Behind the syringes of a laboratory dispenser stands a hollow post whose opening, 54 mm wide, faces the user. It needs a cover that keeps splashes of salt solution out and can be wiped with ethanol.

Datum: the post's middle, its lower end, and the shoulder from which its nose projects forward.

- The nose's flanks are 86 apart and reach 12 ahead of the shoulder.
- M3 threads in both flanks: 6 ahead of the shoulder, 13 and 68 up.
- The post is 81 high, between two fixed plates.
- The syringes need the space from 38 ahead of the shoulder.
- The post behind the shoulder is 96 wide; nothing may stand out beyond it.
- No load but a hand.

Needed: 100 a year.

A U of 1 mm stainless sheet does this with one blank and two bends. 304 takes ethanol without paint that could chip, and it is passivated after forming. Chlorides that dry on it can still pit it, so splashes are wiped off with water the same day, before the ethanol.

The legs are 86 mm apart inside, which leaves no play on the nose's flanks: a U bent slightly tight springs over them by hand, and the screws draw a slightly wide one in. Four 3.4 mm holes meet the M3 threads. From outside the U is 88 mm wide, 4 mm inside the post on each side.

Its front stands 24 mm ahead of the shoulder, which leaves 14 mm to the syringes' space. The corners have a 7 mm outside radius and wipe clean in one stroke.

At 80.4 mm high it has 0.3 mm of air at each end, and it ends 0.3 mm short of the shoulder. The screws therefore decide where it sits, and it can't hold the plates apart.

The model, in build123d:

```python
"""Post cover. x = 0 is the post's middle; the shoulder lies at y = 65, and forward is -y; z = 0 is the cover's own lower end, 0.3 above the post's."""

from build123d import *

HIGH = (Align.CENTER, Align.CENTER, Align.MAX)
UP = (0, 0, 1)
RIGHT = (1, 0, 0)
CLEAR = {2: 2.4, 2.5: 2.9, 3: 3.4, 4: 4.5, 5: 5.5, 6: 6.6, 8: 9}
HOOD_Z = 275
COMB_Z = 191
COMB_T = 3
POST_FRONT = 65
POST_H = HOOD_Z - COMB_Z - COMB_T
NOSE_W, NOSE_Y, NOSE_R, NOSE_LAP, NOSE_SCREWS = 88, 41, 7, 12, (13, 68)
SKIN = 1


def facing(point, out, across=None):
    """A place whose z axis points out of the work."""
    return Plane(point, x_dir=across, z_dir=out).location


def bore(points, out, d, depth, lead=0):
    """Holes from a face, with a lead-in chamfer where something is pressed in."""
    with Locations(*[facing(p, out) for p in points]):
        Cylinder(d / 2, depth, align=HIGH, mode=Mode.SUBTRACT)
        if lead:
            Cone(d / 2, d / 2 + lead, lead, align=HIGH, mode=Mode.SUBTRACT)


def bent_strip(plane, path, t, r):
    """The section of a sheet of thickness t along a path through its middle, bent to the inside radius r."""
    with BuildSketch(plane) as section:
        with BuildLine():
            FilletPolyline(*path, radius=r + t / 2)
        trace(line_width=t)
    return section.sketch


x, y = (NOSE_W - SKIN) / 2, NOSE_Y + SKIN / 2
with BuildPart() as cover:
    extrude(bent_strip(Plane.XY, [(-x, POST_FRONT - 0.3), (-x, y), (x, y), (x, POST_FRONT - 0.3)], SKIN, NOSE_R - SKIN), amount=POST_H - 0.6, dir=UP)
    bore([(NOSE_W / 2, POST_FRONT - NOSE_LAP / 2, z - 0.3) for z in NOSE_SCREWS], RIGHT, CLEAR[3], NOSE_W)

result = cover.part
```
